The head closes the top of a clamp's air cylinder, guides its rod and centres the cylinder under the housing. Heights run up from the tube's shoulder, on which the head stands.

The tube's thin end reaches up to 22.4 mm. Its outside is an oval with straights of 49 and 12 mm and corners of R16.18, sealed at the shoulder by an O-ring of 1.5 mm cord. The piston rises to 22.7 mm. The housing's flat foot lies at 25 mm, with a central recess 40 mm in diameter and 8.8 mm deep. The rod is 15.94 mm in diameter. Four M6 screws pass from below into the housing, on 88 x 42 mm.

Air at up to 6 bar comes through a G1/4 port in the rear face, for studs up to 12 mm long, and must reach the piston's top in every position. Width is limited to 60 mm. We build 4,000 a year.

Pocket, gland and port lie in three directions and all need close fits, so the head is milled from 6061-T6. Its body is 106 x 53 x 25 mm.

The pocket is 23.2 mm deep, which leaves 0.5 mm over the piston. Its roof is then only 1.8 mm thick, but lies on the housing's foot. In the middle a spigot of 39.94 mm, 8.5 mm high, centres the head and gives height for the gland: 22 mm wide and 9.1 mm deep, for a 4 mm rod seal under a 5 mm guide bush.

The port sits at mid-height, where its 21 mm spot face fits the 25 mm side. It opens into the pocket 12 mm deep, so a 12 mm stud just clears the tube, whose end covers the port's inner mouth. So a 20 mm scallop reaches up to 2.5 mm outside the pocket's corner and leads the air up and over the tube's end.

A step at the pocket's mouth takes the O-ring, with a chamfer to ease it in.

CAD program (CadQuery, mm):

```python
"""Cylinder head."""

import cadquery as cq

M6_CLEAR = 6.6
CAP_L, CAP_W, CAP_EDGE = 106, 53, 0.4
HEAD_H = 25
OVAL_STRAIGHT = (49, 12)
POCKET_R = 16.3
RING_SEAT_R = 17.4
RING_SEAT_H = 2
RING_SEAT_MOUTH = 0.4
HEAD_POCKET = 23.2
TIE_X = 44
TIE_Y = 21
PORT_D = 13.16
PORT_DRILL = 11.8
PORT_MOUTH = 0.4
PORT_Y = -10
PORT_THREAD, PORT_DEPTH, PORT_FACE, HEAD_PORT_Z = 15, 17.2, (21, 0.2), 12.5  # ISO 1179-1: 12 of full thread, and room for a stud as long
SCALLOP_D, SCALLOP_H, SCALLOP_AT = 20, 10, (31, -12)  # leads the air over the tube's end
SPIGOT_D = 40
SPIGOT_H = 8.5
SPIGOT_PLAY = 0.06
SPIGOT_EDGE = 0.8
GLAND_D = 22
GLAND_LIP = 1.2
GLAND_MOUTH = 0.5
ROD_CLEAR = 16.5


def oval(radius):
    return cq.Workplane("XY").rect(*OVAL_STRAIGHT).offset2D(radius)


def port():
    """The room of a G1/4 port: spot face, thread, and the flat-bottomed hole before it."""
    r, drilled, (face, sunk) = PORT_D / 2, PORT_DRILL / 2, PORT_FACE
    return (
        cq.Workplane("XY", origin=(CAP_L / 2, PORT_Y, HEAD_PORT_Z))
        .polyline([
            (0, 0),
            (0, face / 2),
            (-sunk, face / 2),
            (-sunk, r + PORT_MOUTH),
            (-sunk - PORT_MOUTH, r),
            (-PORT_THREAD, r),
            (-PORT_THREAD, drilled),
            (-PORT_DEPTH, drilled),
            (-PORT_DEPTH, 0),
        ])
        .close()
        .revolve(360, (0, 0, 0), (1, 0, 0))
    )


head = (
    cq.Workplane("XY")
    .box(CAP_L, CAP_W, HEAD_H, centered=(True, True, False))
    .edges("|Z")
    .chamfer(CAP_EDGE)
    .faces(">Z")
    .workplane(origin=(0, 0, 0))
    .circle((SPIGOT_D - SPIGOT_PLAY) / 2)
    .extrude(SPIGOT_H)
    .faces(">Z")
    .edges()
    .chamfer(SPIGOT_EDGE)
)

# The room of the tube's end and its O-ring
seat_x = OVAL_STRAIGHT[0] / 2 + RING_SEAT_R
seat_y = OVAL_STRAIGHT[1] / 2 + RING_SEAT_R
head = (
    head.cut(oval(POCKET_R).extrude(HEAD_POCKET))
    .cut(oval(RING_SEAT_R).extrude(RING_SEAT_H))
    .faces("<Z")
    .edges(cq.selectors.BoxSelector((-seat_x - 0.1, -seat_y - 0.1, -0.1), (seat_x + 0.1, seat_y + 0.1, 0.1)))
    .chamfer(RING_SEAT_MOUTH)
)

scallop = (
    cq.Workplane("XY", origin=(*SCALLOP_AT, HEAD_POCKET))
    .circle(SCALLOP_D / 2)
    .extrude(-SCALLOP_H)
)
head = head.cut(scallop)

head = (
    head.faces(">Z")
    .workplane(origin=(0, 0, 0))
    .hole(GLAND_D, HEAD_H + SPIGOT_H - HEAD_POCKET - GLAND_LIP)
    .faces(">Z")
    .edges(cq.selectors.RadiusNthSelector(0))
    .chamfer(GLAND_MOUTH)
    .faces(">Z")
    .workplane(origin=(0, 0, 0))
    .hole(ROD_CLEAR)
    .faces(">Z")
    .workplane(origin=(0, 0, 0))
    .rarray(2 * TIE_X, 2 * TIE_Y, 2, 2)
    .hole(M6_CLEAR)
    .cut(port())
)

result = head
```
